Pairs of these carry a row of 80 mm rope pulleys on a 12 mm pin, once in the ceiling carriage of an X-ray tube and once on top of its chest stand. The pin's axis lies 42 mm above a steel plate, and the two lugs stand 72 mm apart inside. The ropes are 2 and 4 mm thick. If the tube catches on something while its motor lifts it, they pull down on the nearer lug with up to 2.8 kN. If they go slack they must not climb out of their grooves; two 6 mm spring pins, pressed across from lug to lug, are there for that. Indoor use, 800 a year.

The stress is small: 2,800 N on a 12 x 8 mm bearing area is 29 MPa. So this is a plain 8 mm plate of S235, laser-cut and welded upright on the plate below, and its shape comes from the rope guards.

A slack rope stays in its groove if the gap over the rim is thinner than the rope. The guard pins therefore sit 44 mm from the axis, at 45 degrees on each side of the top: 44 - 3 - 40 leaves 1 mm, half the thinner rope. To reach them, the lug widens from a 40 mm foot to 80 mm above the axis and rises 40 mm over it. That leaves 5.9 mm of metal outside each hole.

The guard holes are drilled to 6 mm after cutting, because spring pins need a true hole. The pulley pin's hole is 12.3 mm, so the pin still goes through both lugs after welding. The lug is symmetrical and fits either side.

The model, in CadQuery:

```python
"""Sheave lug. Its origin is on the pulley pin's axis, in the middle of the lug's thickness; y points up, and the foot stands on the steel plate at y = -42."""

import math
import cadquery as cq

SHEAVE_D = 80
SHEAVE_PIN_D = 12
LUG_T = 8
LUG_W = 40
LUG_H = 42
KEEPER_PIN, KEEPER_GAP = (6, 90), 1  # keepers stand so near to the rims of the sheaves that a slack rope cannot leave them


def circle_of(r, count=4, start=45):
    return [(r * math.cos(a), r * math.sin(a)) for a in (math.radians(start + 360 * k / count) for k in range(count))]


def mirrored(half):
    """Corners of one side, followed by their images in the y axis."""
    return half + [(-x, y) for x, y in reversed(half)]


KEEPERS = circle_of((SHEAVE_D + KEEPER_PIN[0]) / 2 + KEEPER_GAP)[:2]

result = (
    cq.Workplane("XY")
    .polyline(mirrored([(LUG_W / 2, -LUG_H), (LUG_W / 2, 0), (LUG_W, LUG_W / 2), (LUG_W, LUG_W)]))
    .close()
    .extrude(LUG_T / 2, both=True)
    .edges("|Z").edges("not (<Y or >Y)").fillet(10)
    .edges("|Z").edges(">Y").fillet(8)
    .faces(">Z").workplane(origin=(0, 0, 0))
    .pushPoints(KEEPERS).hole(KEEPER_PIN[0])
    .pushPoints([(0, 0)]).hole(SHEAVE_PIN_D + 0.3)
)
```
